Two of these tie the lid of a plastic housing to its floor, near the front. 600 a year.

Each stands square on the inside of the floor. An M4 × 10 screw comes up through the floor and reaches 7.8 mm into the post. It must survive being undone at every service.

At the top is an ABS frame, 6 mm thick, cemented under the lid. Its underside leans 12.8° from square to the post, and lies 96.8 mm above the floor along the post's axis. A 7 mm hole, in line with the post, goes through it. The lid's panel lies directly on the frame, so nothing may come out at the top.

The post carries the screw's pull and knocks on the lid.

The frame above is ABS, so an ABS post can be cemented into it and the lid lifts off with its posts attached. I turn it from 10 mm rod.

The shoulder has to meet a leaning surface. Its edge touches first, 5 × tan 12.8° = 1.1 mm before the axis gets there. So, with a little play, the shoulder stands at 95.6 mm, not at 96.8.

Above it a spigot of 6.9 mm enters the 7 mm hole. It is 6 mm long. As the first 1.2 mm only bridges the gap under the frame, it ends below the panel. A 0.5 mm chamfer leads it in.

Threads cut in ABS would wear out with repeated service. The foot is therefore bored 5.6 mm for a knurled M4 insert 8 mm long, melted in. The bore goes on to 16 mm, which leaves room for displaced plastic.

Common M4 inserts of this kind ask for that 5.6 mm hole. A 5 mm bore would be 0.6 mm too tight: they would start crooked and swell the post. The wall round the bore is (10 − 5.6) / 2 = 2.2 mm.

The model, in CadQuery:

```python
"""Front post."""

import cadquery as cq

LEAD_IN = 0.5  # chamfer on bores and shaft ends
SHELL_TOP = 70
SHELL_DEEP = 68
CREST_X = 25
CREST_SLOPE = 5.8
BELLY_X = 92
BELLY_SLOPE = 7
SHELL_WALL = 2.6
POST_D, POST_SPIGOT, FRONT_POST, INSERT_D, INSERT_L = 10, 7, (113, 40), 5.6, 8  # draw the shells together; M4 inserts melt into a 5.6 bore
PANEL_GAP = 6
CREST = cq.Location((CREST_X, 0, SHELL_TOP), (0, 1, 0), CREST_SLOPE)
BELLY = cq.Location((BELLY_X, 0, -SHELL_DEEP), (0, 1, 0), -BELLY_SLOPE)

PANEL_BACK = CREST * cq.Location((0, 0, -SHELL_WALL - PANEL_GAP))  # the underside of the panel's frame


def post_length(foot):
    """From its foot to the shoulder, whose edge meets the panel's frame."""
    roof = cq.Plane(foot.inverse * PANEL_BACK)
    return round((roof.origin.dot(roof.zDir) - abs(roof.zDir.x) * POST_D / 2) / roof.zDir.z - 0.05, 1)


foot = BELLY * cq.Location((FRONT_POST[0], -FRONT_POST[1], SHELL_WALL))

length = post_length(foot)
result = (
    cq.Workplane("XY")
    .circle(POST_D / 2)
    .extrude(length)
    .faces(">Z")
    .workplane()
    .circle(POST_SPIGOT / 2 - 0.05)
    .extrude(PANEL_GAP)
    .faces("<Z or >Z")
    .edges()
    .chamfer(LEAD_IN)
    .faces("<Z")
    .workplane()
    .hole(INSERT_D, 2 * INSERT_L)
)
```
